In a robot's elbow, sixteen M8 screws of class 12.9 clamp a cast aluminium arm to a gearbox, on an 88 mm circle. The joint carries its torque by friction alone, so each screw is tightened to 24 kN and must keep that force for years. The screw heads are 13 mm across and the arm's holes 9 mm. Aluminium of this grade (A356-T6) should not see much over 150 MPa under a clamped face.

Design what goes between heads and arm, 300 a year. It lies in a flat round seat of 106 mm diameter. Inside the screw circle, a pin hole and a grease plug need a clear opening of 65 mm. The place is open to workshop air.

Under a bare head, 24,000 N acts on π/4 × (13² − 9²) = 69 mm², which is 348 MPa. The aluminium would creep and the screws would lose their force. Sixteen standard washers, 16 mm across, would still give 24,000 / 137 = 175 MPa, so I use one ring under all the heads.

It is 105 mm outside and 71 mm inside, which fits the seat and clears the opening. Less its sixteen 9 mm holes it has about 3,680 mm² of face. The total of 384 kN then gives an average of 104 MPa on the casting.

The ring is C45, which stands the pressure right under the heads. It is 4 mm thick, and the same 4 mm of metal remains between each hole and either edge. Laser cutting gives outline and holes in one pass. It is then tumbled free of burrs, phosphated, and painted with the bearing faces masked, since paint under a clamped face would settle.

CAD program (CadQuery, mm):

```python
"""J3 pressure ring."""

import cadquery as cq

TOP_RING = (105, 71)
RING_T = 4

# bolt circle of the J3 reducer's output, M8
pcd, count = 88, 16
clear = 9

d, hole = TOP_RING

# the first hole lies half a step off the x axis
result = (
    cq.Workplane("XY")
    .circle(d / 2)
    .circle(hole / 2)
    .extrude(RING_T)
    .polarArray(pcd / 2, 180 / count, 360, count)
    .circle(clear / 2)
    .cutThruAll()
)
```
